Background: each end of a cargo robot has a plastic cover with a foam bumper, and something stiff must stand behind it at the edge of the floor plate. The same part serves front and rear, so 600 are needed a year.

Requirements, in mm from the robot's centre on the floor (x toward this end, z up):
- Follow the cover's inner face: x 497.5 across the end; sides at y ±337.5 where x is 355, closing in by 4° toward the end; corners of radius 117.5.
- Meet the side frames at x 355.
- Start at the floor plate's underside, z 30. A charging bracket stands on the top edge at z 78.
- Take M4 cover screws at y ±208 on the end and at x 370 on both sides, all at z 67.
- Pass the bumper's lead through a bush in a 24 hole at y 120, z 51.
- Back up the bumper in a collision.

A strip of 5 mm S235, 48 mm high, is laser cut flat and rolled at both corners, through 86° each because the sides taper. One continuous strip backs the bumper all the way round; separate corner pieces would put welds just where it gets hit.

The outer face follows the cover's inside, so a knock passes straight into steel and the plastic isn't bent over a gap. Five millimetres gives the M4 screws seven turns of thread without nuts, which nobody could reach behind a closed cover. The screw holes are tapped after welding, so that rolling and weld heat can't spoil the threads. The cable hole sits low enough to leave 15 mm of steel above it.

CAD program (FreeCAD, mm):

```python
"""End sill."""

import math
import FreeCAD as App
import Part
from FreeCAD import Vector

SIDES = (-1, 1)
AFT = Vector(1, 0, 0)
LENGTH, WIDTH, CORNER = 1000, 680, 120
SEAM_X = 355
COVER = 2.5
DRAFT = 4  # on the walls of formed covers
END_SCREW_X, END_SCREW_Y, END_SCREW_Z = 370, 208, 67
END_LEAD_Y = 120
LEAD_BUSH_Z = 51
CORNER_X = LENGTH / 2 - CORNER
SLOPE = math.tan(math.radians(DRAFT))
CORNER_Y = WIDTH / 2 - CORNER * math.hypot(1, SLOPE) - (CORNER_X - SEAM_X) * SLOPE
PLATE = 5
FLOOR_Z = 30
SILL_TOP = 78
GROMMET_HOLE = 24


def end_line(depth):
    """The plan of the rear end, from seam to seam, at a depth into the plate."""
    r = CORNER - COVER
    y = CORNER_Y + r * (math.hypot(1, SLOPE) - SLOPE)
    seam = Vector(SEAM_X, WIDTH / 2 - COVER, FLOOR_Z)
    # The bend turns from the end wall to the side wall
    turn = math.atan2(LENGTH / 2 - COVER - seam.x, seam.y - y)
    centre = Vector(CORNER_X, y - r * math.tan(turn / 2), FLOOR_Z)
    out = Vector(math.cos(turn), math.sin(turn), 0)
    middle = Vector(math.cos(turn / 2), math.sin(turn / 2), 0)
    right = [seam - out * depth, centre + out * (r - depth), centre + middle * (r - depth), centre + AFT * (r - depth)]
    left = [Vector(p.x, -p.y, p.z) for p in right]
    edges = [
        Part.LineSegment(left[0], left[1]).toShape(),
        Part.Arc(left[1], left[2], left[3]).toShape(),
        Part.LineSegment(left[3], right[3]).toShape(),
        Part.Arc(right[3], right[2], right[1]).toShape(),
        Part.LineSegment(right[1], right[0]).toShape(),
    ]
    return edges, left[0], right[0]


def strip(t):
    """The section of a bent sheet."""
    near, near_left, near_right = end_line(0)
    far, far_left, far_right = end_line(t)
    right_end = Part.LineSegment(near_right, far_right).toShape()
    left_end = Part.LineSegment(far_left, near_left).toShape()
    return Part.Face(Part.Wire(near + [right_end] + far[::-1] + [left_end]))


# Each screw's place and the way its head faces
END_SCREWS = [(Vector(LENGTH / 2, s * END_SCREW_Y, END_SCREW_Z), AFT) for s in SIDES]
END_SCREWS += [(Vector(END_SCREW_X, s * (WIDTH / 2 - (END_SCREW_X - SEAM_X) * SLOPE), END_SCREW_Z), Vector(SLOPE, s, 0)) for s in SIDES]

sill = strip(PLATE).extrude(Vector(0, 0, SILL_TOP - FLOOR_Z))
for place, axis in END_SCREWS:
    sill = sill.cut(Part.makeCylinder(4 / 2, 12, place, axis * -1))
lead = Vector(LENGTH / 2 - COVER - 1.5 * PLATE, END_LEAD_Y, LEAD_BUSH_Z)
sill = sill.cut(Part.makeCylinder(GROMMET_HOLE / 2, 2 * PLATE, lead, AFT))

result = sill
Part.show(result)
```
